A dry single-plate clutch sits inside a belt pulley. A rod pulls the pressure plate against the disc, and springs push it off. Design the plate.

Datum: the pulley's friction face, measured outward.
- The outer lining, 146 × 92 mm, ends at 10 mm.
- The disc's hub, 44 mm across, reaches 34 mm.
- Six 10 mm posts on a 168 mm circle carry the plate round. Their heads, 16 mm across, begin at 25 mm and must let the plate open by 2 mm.
- A 15 mm spring on each post is 16 mm long when closed.
- The pulley's recess is 190 mm in diameter.
- The pull rod has an M8 thread and is adjusted and locked from outside. It pulls 4.0 kN.
- The clutch passes up to 120 N m at 1,300 rpm, dry, with friction heat.
- Output: 200 a year.

The plate must rub, soak up heat and reach over the disc's hub to a central rod. Grey iron does all three in one piece, and a sand casting gives the cup shape without turning it from a large bar.

The friction face is 150 mm across, 2 mm beyond the lining all round. Behind it a flange of 186 mm carries six 10.2 mm holes. Its inner side lies at 16 mm for the springs and its outer side at 23 mm, which leaves the 2 mm of opening under the post heads. In the recess it has 2 mm all round.

The hub is a cup with a bore of 54 mm at its floor, at least 5 mm clear of the disc's hub at the side and at the end. Its 10 mm floor holds the M8 thread, and its outer face takes the lock nut. The 13 mm ring behind the friction face is the casting's heavy place and needs a riser. Face, flange, thread and the lock nut's seat are machined after casting. The rest of the cup stays as cast. A sand mould does not allow parallel walls and sharp inner corners, so walls and corners are shaped for it. With 2° of draft, the bore widens to 56 mm at its mouth, and the outside from 70 mm at the end to 72 mm at the flange. The corners at the bore's floor and at the cup's foot have 3 mm fillets. The corner between friction face and flange is machined and stays sharp: the springs pass it by only 1.5 mm, and would ride up on such a fillet.

CAD program (build123d, mm):

```python
"""Pressure plate. z runs outward, and the pulley's friction face, the brief's datum, lies at z = 252."""

import math
from build123d import *

def polar(at, radius, angle):
    return (at[0] + radius * math.cos(math.radians(angle)), at[1] + radius * math.sin(math.radians(angle)))


def ring_of(count, circle, start=45, at=(0, 0)):
    return [polar(at, circle / 2, start + 360 * k / count) for k in range(count)]


FRICTION_X = 252
PULLEY_ROOM = 95
LINING = (146, 92)
LINING_T = 3.5
DISC_T = 3
PRESSURE_X = FRICTION_X + 2 * LINING_T + DISC_T
POSTS = ring_of(6, 168, 30)
PLATE_RIM = (268, 275)
ROD_SEAT = (291, 301)
DRAFT, CAST_R = 2, 3  # degrees on the cup's cast walls; fillets in its inner corners
EDGE = 0.5  # lead-in on outer corners
BASE = (Align.CENTER, Align.CENTER, Align.MIN)


def outline(points, plane=Plane.XY):
    """A closed outline through (u, v) or (u, v, corner radius)."""
    with BuildSketch() as flat:
        corners = [p[:2] for p in points]
        turning = sum(a[0] * b[1] - a[1] * b[0] for a, b in zip(corners, corners[1:] + corners[:1]))
        Polygon(*(corners if turning > 0 else corners[::-1]), align=None)
        for p in points:
            if p[2:] and p[2]:
                fillet(flat.vertices().sort_by_distance((p[0], p[1], 0))[0], p[2])
    return plane * flat.sketch


def bar(d, z0, z1, at=((0, 0),), plane=Plane.XY, mode=Mode.ADD):
    """Round bosses from z0 to z1 above the plane."""
    with Locations(*[plane.location * Pos(*p, min(z0, z1)) for p in at]):
        Cylinder(d / 2, abs(z1 - z0), align=BASE, mode=mode)


def drill(d, at=((0, 0),), z0=-1000, z1=1000, plane=Plane.XY):
    bar(d, z0, z1, at, plane, Mode.SUBTRACT)


# Radii of the half section; the cup's walls widen toward the bore's mouth and toward the flange
slope = math.tan(math.radians(DRAFT))
face, rim = LINING[0] / 2 + 2, PULLEY_ROOM - 2
mouth = 27 + (ROD_SEAT[0] - PRESSURE_X) * slope
foot = 35 + (ROD_SEAT[1] - PLATE_RIM[1]) * slope

with BuildPart() as plate:
    revolve(outline([
        (mouth, PRESSURE_X, EDGE), (face, PRESSURE_X, EDGE),
        (face, PLATE_RIM[0]),  # machined sharp, to clear the springs
        (rim, PLATE_RIM[0], EDGE), (rim, PLATE_RIM[1], EDGE),
        (foot, PLATE_RIM[1], CAST_R), (35, ROD_SEAT[1], EDGE),
        (4, ROD_SEAT[1], EDGE), (4, ROD_SEAT[0], EDGE),  # M8
        (27, ROD_SEAT[0], CAST_R)], Plane.XZ), Axis.Z)
    drill(10.2, POSTS)

result = plate.part
```
